A robot arm's first drive turns about a vertical axis. This part holds the drive and stands on a plate 93 mm below the joint face.

Datum: that axis, z = 0 at the joint face.
- Drive, put in from above: flange 170 mm across, seated at z = −32, with sixteen M6 screws on a 157 mm circle that reach 14 mm past the seat. Below it the drive is 142 mm across down to −44, then 134. A 170 mm shaft seal sits above the flange.
- Plate: recess 150 mm across and 4 deep, an 8 mm dowel at (78, 38), and clearance holes for M12 screws at (±73, ±73) that pass through this part.
- A harness runs from the power socket down through the plate's slot, 46 x 26 mm at (−59, 43), to the drive's lower end below the plate.
- Power socket on the −x side at y = 43, z = −69: 22 mm hole, M3 screws 15 mm above and below its centre.
- Load: 1,140 N m of tilt, 770 N m about the axis.
- 600 a year; IP54.

The four screws at (±73, ±73) call for a square outside, and the drive for a round inside. A hollow extrusion in 6061, 180 mm square with 25 mm corners, gives both, so most of the bore never has to be milled out of solid. It is sawn and then milled from both ends.

From above come the 170 mm bore, 32 mm deep, for seal and flange, a 144 mm step below it and a 136 mm way through. The sides are only 5 mm thick at the bore, but the load runs down the corners. The arm tilts the foot in every direction as it turns, and over a diagonal a single M12 screw takes the most, 1,140 / 0.206 = 5.5 kN. Each head is seated 13 mm below the joint face.

Underneath, a spigot 3 mm high centres the foot in the plate's 4 mm recess, so the faces meet first. The dowel sets the angle. A pocket matching the plate's slot rises 36 mm into the foot. The socket's hole breaks into it, so the harness turns down from the socket to the slot inside the foot.

The model, in CadQuery:

```python
"""Foot."""

import cadquery as cq

FOOT_TOP = 1226  # floor to the joint face of J1
MILLED_FIT = 0.12
LEAD_IN = 0.5
COLUMN_Z1 = 1093
HEAD_T = 20
PLATE_Z = COLUMN_Z1 + HEAD_T
PLATE_T = 20
PLATE_PILOT = 150
NOTCH, NOTCH_AT, FOOT_NOTCH = (46, 26, 11), (-59, 43), 36  # beside the J1 cartridge, where the foot has room for the harness to bend
BASE_SOCKET = dict(z=24, hole=22, pitch=30)
FOOT_W, FOOT_R, FOOT_BOLT = 180, 25, 73
FOOT_H = FOOT_TOP - PLATE_Z - PLATE_T
BIG = dict(seal=12, seat=32, ledge=54)
SIZE_40_WIDE = dict(bore=170, neck=142, body=134, mount=(157, 16, 6, 25))
PITCH = {3: 0.5, 6: 1}
CLEARANCE = {12: 13.5}
HEAD = {12: 18}


def tapped(size, depth, places):
    """Cutter for blind threads, plain at the major diameter, with the tap drill running on below."""
    pitch = PITCH[size]
    thread = places.circle(size / 2).extrude(-depth)
    return thread.union(places.circle((size - pitch) / 2).extrude(-depth - 3 * pitch))


def seat_profile(size):
    """Takes a cartridge: the bore for seal and reducer, and the way through the ledge."""
    bore, neck = size["bore"] / 2, size["neck"] / 2 + 1
    seat, ledge = BIG["seat"], BIG["ledge"]
    return [(0, 0), (bore + LEAD_IN, 0), (bore, -LEAD_IN), (bore, -seat), (neck, -seat), (neck, -ledge), (0, -ledge)]


FOOT_DOWEL, PLATE_RECESS = (78, 38), 4
SOCKET_FACE = cq.Plane(origin=(-FOOT_W / 2, NOTCH_AT[1], BASE_SOCKET["z"] - FOOT_H), xDir=(0, 1, 0), normal=(-1, 0, 0))
SOCKET_WALL = FOOT_W / 2 + NOTCH_AT[0] - NOTCH[0] / 2
FOOT_SPIGOT = PLATE_RECESS - 1

# block and spigot
foot = (
    cq.Workplane("XY", origin=(0, 0, -FOOT_H))
    .rect(FOOT_W, FOOT_W)
    .extrude(FOOT_H)
    .edges("|Z")
    .fillet(FOOT_R)
)
spigot = cq.Workplane("XY", origin=(0, 0, -FOOT_H)).circle((PLATE_PILOT - MILLED_FIT) / 2).extrude(-FOOT_SPIGOT)
foot = foot.union(spigot)

# cartridge seat and the way through for its body
seat = cq.Workplane("XZ").polyline(seat_profile(SIZE_40_WIDE)).close().revolve(360, (0, 0), (0, 1))
body = cq.Workplane("XY").circle(SIZE_40_WIDE["body"] / 2 + 1).extrude(-FOOT_H - FOOT_SPIGOT)
foot = foot.cut(seat).cut(body)

# harness notch
notch = (
    cq.Workplane("XY", origin=(*NOTCH_AT, -FOOT_H - FOOT_SPIGOT))
    .rect(*NOTCH[:2])
    .extrude(FOOT_NOTCH + FOOT_SPIGOT)
    .edges("|Z")
    .fillet(NOTCH[2])
)
foot = foot.cut(notch)

# foot bolts
foot = (
    foot.copyWorkplane(cq.Workplane("XY"))
    .rarray(2 * FOOT_BOLT, 2 * FOOT_BOLT, 2, 2)
    .cboreHole(CLEARANCE[12], HEAD[12] + 1, 12 + 1)
)

# reducer screws
mount_d, mount_count, mount_thread, mount_length = SIZE_40_WIDE["mount"]
mount_grip = BIG["seat"] - (BIG["seal"] + 2) - (mount_thread + 1)  # flange under the screw heads
mount_places = cq.Workplane("XY", origin=(0, 0, -BIG["seat"])).polarArray(mount_d / 2, 180 / mount_count, 360, mount_count)
foot = foot.cut(tapped(mount_thread, mount_length - mount_grip + 2, mount_places))

# dowel
foot = foot.cut(cq.Workplane("XY", origin=(*FOOT_DOWEL, -FOOT_H)).circle(8 / 2).extrude(8))

# base socket: its hole and two screws, the lower one open into the notch
socket_hole = cq.Workplane(SOCKET_FACE).circle(BASE_SOCKET["hole"] / 2).extrude(-SOCKET_WALL - NOTCH[2])
upper_screw = tapped(3, SOCKET_WALL, cq.Workplane(SOCKET_FACE).pushPoints([(0, -BASE_SOCKET["pitch"] / 2)]))
lower_screw = cq.Workplane(SOCKET_FACE).center(0, BASE_SOCKET["pitch"] / 2).circle(3 / 2).extrude(-SOCKET_WALL - 1)
foot = foot.cut(socket_hole).cut(upper_screw).cut(lower_screw)

result = foot
```
